On this scale a two-armed rocker sits across the top of the pillar. A cord pulls its tail down, and its nose lifts the weighing gear.

Positions from the axle, forwards and upwards:
- Axle: 4 mm dowel in a pillar slot 6 mm wide, open from 14 mm below to 12 mm above. The rocker must pass through the slot tail first.
- Nose (86, 3): a 4.95 mm pin across the scale, 13.4 mm between its end knobs. On the pin's middle hangs a frame with an eye Ø12 × 6 mm, which needs 0.5 mm each side and must swing.
- Tail (−98, −6.5): a ring of 2.5 mm wire, 14.4 mm mean diameter, goes on last, without tools. The cord pulls it down and slightly forwards.
- Loads: 40 N at the nose, 37 N in the cord.
- Turns 7.4°.
- Polished, on show; 300 a year.

This curved shape suits a sand casting in brass CC754S. It parts flat along its middle, with 2° of draft, and only the fitting faces are milled.

The centre boss is milled to 5.6 mm, for 0.4 mm of side play in the slot, and bored 4.03 mm to turn on the dowel. The tail and middle are 5 mm thick, so they pass through the pillar. Only the nose widens, to 13 mm, which leaves 0.4 mm between the knobs.

A 7 mm slot forks the nose and gives the eye its 0.5 mm each side. The slot's roof is 9 mm above the pin, so the Ø12 eye swings clear by 3 mm.

The tail is an open hook. The ring slips on, and the cord's pull keeps it there.

The highest stress is in the front arm, about 25 mm from the axle: 40 N × 61 mm / 72 mm³ = 34 MPa, which is modest for cast brass.

CAD program (CadQuery, mm):

```python
"""Rocker."""

import math

import cadquery as cq

SLIP = 0.03
SIDE_PLAY = 0.4  # of a boss in its slot
DRAFT, STOCK, EDGE_R = 2, 1.5, 0.7  # castings lie flat and part at z = 0
AXLE_D = 4
SLOT_W = 6
ROCKER_T, NOSE, NOSE_T, NOSE_SLOT_W, TAIL, TAIL_D = 5, (86, 3), 13, 7, (-98, -6.5), 5
ROCKER_BOSS = (19, SLOT_W - SIDE_PLAY)
NOSE_BOSS = (14, NOSE_T)
NOSE_SLOT_L, NOSE_ROOF = 26, 12  # inside of the fork
PIN_D = 5
ROCKER = [(20, 5, 30), (55, 24, 48), (96.5, 12.5, 12), (95.5, -7, 9.5), (76, -7, 9.5), (76, 12.5, 5), (56, 13, 40), (12, -9.5, 35), (-14, -8.5, 40), (-70, 13, 45),
          (-89, 9.5, 10), (-97, 2, 2), (-88.5, -3.5, 6), (-89.5, -14, 7), (-106, -14, 10), (-111.5, -4, 1.2), (-108.5, -2.5, 1.2), (-102, -8.5, 6), (-98, -8.5, 1),
          (-97, -5.5, 1), (-109, 4, 1.2), (-103, 16, 14), (-74, 23, 55), (-22, 6.5, 60)]
ROCKER_PLAN = [(-120, ROCKER_T / 2), (30, ROCKER_T / 2, 60), (70, NOSE_T / 2 - 0.3, 60), (100, NOSE_T / 2 - 0.3)]


def outline(corners, sketch, inset=0):
    """A closed outline through clockwise corners (x, y, radius); an inset needs every corner rounded."""
    points = [cq.Vector(c[0], c[1]) for c in corners]
    for i, p in enumerate(points):
        r = corners[i][2] if corners[i][2:] else 0
        back = (points[i - 1] - p).normalized()
        ahead = (points[(i + 1) % len(points)] - p).normalized()
        middle = (back + ahead).normalized()
        half = back.getAngle(ahead) / 2
        centre = p + middle * (r / math.sin(half))
        convex = back.cross(ahead).z > 0
        arc_r = r - inset if convex else r + inset
        if r:
            start = centre + (back * math.cos(half) - middle).normalized() * arc_r
            mid = centre - middle * arc_r
            end = centre + (ahead * math.cos(half) - middle).normalized() * arc_r
        else:
            start = p
        sketch = sketch.lineTo(start.x, start.y) if i else sketch.moveTo(start.x, start.y)
        if r:
            sketch = sketch.threePointArc((mid.x, mid.y), (end.x, end.y))
    return sketch.close()


def drafted(corners, thickness, plan):
    """A flat casting, drafted both ways from its parting; a plan thins it along x."""
    top = thickness / 2
    parting = outline(corners, cq.Workplane("XY")).val()
    face = outline(corners, cq.Workplane("XY", origin=(0, 0, top)), top * math.tan(math.radians(DRAFT))).val()
    below = [(plan[-1][0], -5), (plan[0][0], -5)]
    room = outline(plan + below, cq.Workplane("XZ")).extrude(100, both=True)
    body = cq.Workplane(obj=cq.Solid.makeLoft([parting, face], True)).intersect(room)
    body = (
        body.faces()
        .filter(lambda f: abs(f.normalAt().z) < 0.5)
        .edges()
        .filter(lambda e: min(v.Z for v in e.Vertices()) > 1)
        .fillet(EDGE_R)
    )
    return body.mirror("XY", union=True)


def boss(d, thickness):
    """A round boss with stock on both faces."""
    half = thickness / 2 + STOCK
    return (
        cq.Workplane("XZ")
        .polyline([(0, -half), (d / 2 - 0.3, -half), (d / 2, 0), (d / 2 - 0.3, half), (0, half)])
        .close()
        .revolve(360, (0, 0, 0), (0, 1, 0))
    )


def cheeks(at, size, left):
    """What the mill takes off both faces of a casting."""
    room = cq.Workplane("XY").box(size, size, 30).cut(cq.Workplane("XY").box(size, size, left))
    return room.translate((*at, 0))


def rocker_casting():
    return (
        drafted(ROCKER, NOSE_T, ROCKER_PLAN)
        .union(boss(*ROCKER_BOSS))
        .union(boss(*NOSE_BOSS).translate((*NOSE, 0)))
    )


rocker = (
    rocker_casting()
    .cut(cheeks((0, 0), *ROCKER_BOSS))
    .cut(cheeks(NOSE, *NOSE_BOSS))
    .cut(
        cq.Workplane("XY", origin=(NOSE[0], NOSE_ROOF - NOSE_SLOT_L, 0))
        .box(NOSE_SLOT_L, NOSE_SLOT_L, NOSE_SLOT_W, centered=(True, False, True))
    )
)
for at, d in ((0, 0), AXLE_D + SLIP), (NOSE, PIN_D), (TAIL, TAIL_D):
    rocker = rocker.cut(cq.Workplane("XY").pushPoints([at]).circle(d / 2).extrude(20, both=True))

result = rocker
```
